Two rubber strips close the gaps between a guide block and its rail. They need a carrier that sits on the block, under the customer's table.

Datum: the block's middle on the screw axis; x along the travel, z up.
- Block: 23 mm wide and 33 mm long. A recess runs across its top, 11 mm wide in x, floor at z 6. Two M2 threads at x 0, y ±9.
- Screw heads: 3.5 mm across, 0.8 mm high. The table's underside is at z 7.5.
- Strips: 32.8 mm long, 1.2 mm thick, glued on; inner faces at y ±12.1, z 2.5 to 6.9.
- Rail: channel walls at y ±12.5, below z 2.5. Never touched.
- Caps close the block's ends at x ±16.5.
- Load: light rubbing of the strips.
- Grease and dust, indoors. Two per stage, 1,000 a year.

The gap between block and channel wall is 1 mm a side, so the carrier has to be thin sheet: 0.3 mm stainless 304, which needs no coating that would fill the gap or spoil the glue.

It is an H-shaped blank, laser-cut, with its two legs folded down. The strap is 9.4 mm wide and lies in the 11 mm recess with 0.8 mm to spare each side. With the 0.8 mm heads on top it reaches z 7.1, 0.4 under the table.

The legs are 32 mm long, nearly the strips' length, and their outer faces are at y ±12.1. That leaves 0.3 mm to the block and 0.4 to the rail. They run from z 0 to 5.3, which gives the glue a band 2.8 mm high. Ending at 5.3 keeps them below the bend, so only the narrow strap is folded.

CAD program (OpenSCAD, mm):

```openscad
// Seal saddle. A strap across the block, whose two long legs carry the side seals.

$fn = 96;
eps = 0.01;

CLEAR_M2 = 2.2;
SIDES = [-1, 1];
BLOCK_W = 23;
BLOCK_TOP = 7.5;
RECESS_Z = 6;
SADDLE_SCREWS = [for (s = SIDES) [0, s * 9]];
CAP_W = 26.6;
SADDLE_T = 0.3;
SADDLE_R = 0.3;
SADDLE_W = 23.6;
SADDLE_L = 32;
STRAP_W = 9.4;
SADDLE_LEG_Z = [0, 5.3];

low = SADDLE_LEG_Z[0];
high = SADDLE_LEG_Z[1];

// A sketch plane square to the axis: its coordinates are y and z.
module across(x) {
    translate([x, 0, 0]) rotate([90, 0, 90]) children();
}

module rounded_rectangle(w, h, r) {
    offset(r = r) square([w - 2 * r, h - 2 * r], center = true);
}

// A flat hole down from each (x, y) on a face at height z.
module holes(z, spots, d, depth) {
    for (p = spots)
        translate([p[0], p[1], z - depth - eps])
            cylinder(d = d, h = depth + 2 * eps);
}

module saddle_profile() {
    intersection() {
        translate([0, RECESS_Z + SADDLE_T - BLOCK_W / 2])
            difference() {
                rounded_rectangle(SADDLE_W + 2 * SADDLE_T, BLOCK_W, SADDLE_R + SADDLE_T);
                rounded_rectangle(SADDLE_W, BLOCK_W - 2 * SADDLE_T, SADDLE_R);
            }
        translate([-CAP_W / 2, low]) square([CAP_W, BLOCK_TOP]);
    }
}

module saddle() {
    difference() {
        across(-SADDLE_L / 2) linear_extrude(SADDLE_L) saddle_profile();
        for (s = SIDES)
            translate([s * (SADDLE_L + STRAP_W) / 2, 0, high + BLOCK_TOP / 2])
                cube([SADDLE_L, CAP_W, BLOCK_TOP], center = true);
        holes(RECESS_Z + SADDLE_T, SADDLE_SCREWS, CLEAR_M2, SADDLE_T);
    }
}

saddle();
```
